In a 32 A circuit breaker this part joins the trip coil to the fixed contact and leads the arc away from it when the contacts part. From the rail's middle (x up) and face (y forward), the coil's 2.5 mm wire lies across it at x 1 with its rear at y 30, a 1.2 mm steel yoke leg with a slot 4.85 mm wide straddles it at x -1.4, and a contact tip 3.2 mm high and 4 mm wide sits with its back at x -6.2, centred on y 25.8 and facing -x. The arc must run on to a stack of steel plates that spans x -1 to 18 and ends at y 20.55, where case notches 6.2 mm wide and 1.4 mm high, centred on y 22.2 from x 17 to 20, hold the far end; faults reach 10 kA for a few milliseconds, and 500,000 are needed a year.

One bent strip can carry the coil, the contact and the arc, with no joint between them. I stamp it from copper 1.2 mm thick and 6 mm wide, which fits the case's notches with 0.1 mm on each side.

The strip makes a U. The coil's lead is welded on its front arm; the web carries the tip; the rear arm runs on to x 19.5 as the arc's horn, 1 mm in front of the first plate. Bends have an inner radius of 1.2 mm, one thickness, which leaves 3.6 mm of flat web for the 3.2 mm tip.

Two notches at x -1.4 leave a waist of 4.8 mm. The yoke's slot drops over it and is placed for brazing. The waist is the smallest section: 32 A / 5.76 mm² = 5.6 A/mm², acceptable over 1.25 mm of length.

The model, in build123d:

```python
"""Contact carrier."""

from build123d import *

TIP_AT = Vector(-6.2, 25.8)
STRIP_W, HORN_T, HORN_TOP, HORN_Y, HORN_END = 6, 1.2, 30, 22.2, 19.5
HORN = [(2.2, HORN_TOP - HORN_T / 2), (TIP_AT.X + HORN_T / 2, HORN_TOP - HORN_T / 2), (TIP_AT.X + HORN_T / 2, HORN_Y), (HORN_END, HORN_Y)]
YOKE_T = 1.2
YOKE_LEGS = (-1.4, 19)
SADDLE_W, SADDLE_PLAY = 4.8, 0.05  # the yoke's forked leg straddles a waist of the contact carrier, which places it for brazing


def strip(points, thickness, inner, width):
    """A bent strip, from its middle line and inner bend radius."""
    with BuildPart() as part:
        with BuildSketch():
            with BuildLine():
                FilletPolyline(*points, radius=inner + thickness / 2)
            trace(line_width=thickness)
        extrude(amount=width / 2, both=True)
    return part.part


with BuildPart() as part:
    add(strip(HORN, HORN_T, HORN_T, STRIP_W))
    with Locations(*[(YOKE_LEGS[0], HORN_TOP, way * (STRIP_W + SADDLE_W) / 2) for way in (1, -1)]):
        Box(YOKE_T + SADDLE_PLAY, 2 * HORN_T, STRIP_W, mode=Mode.SUBTRACT)

result = part.part
```
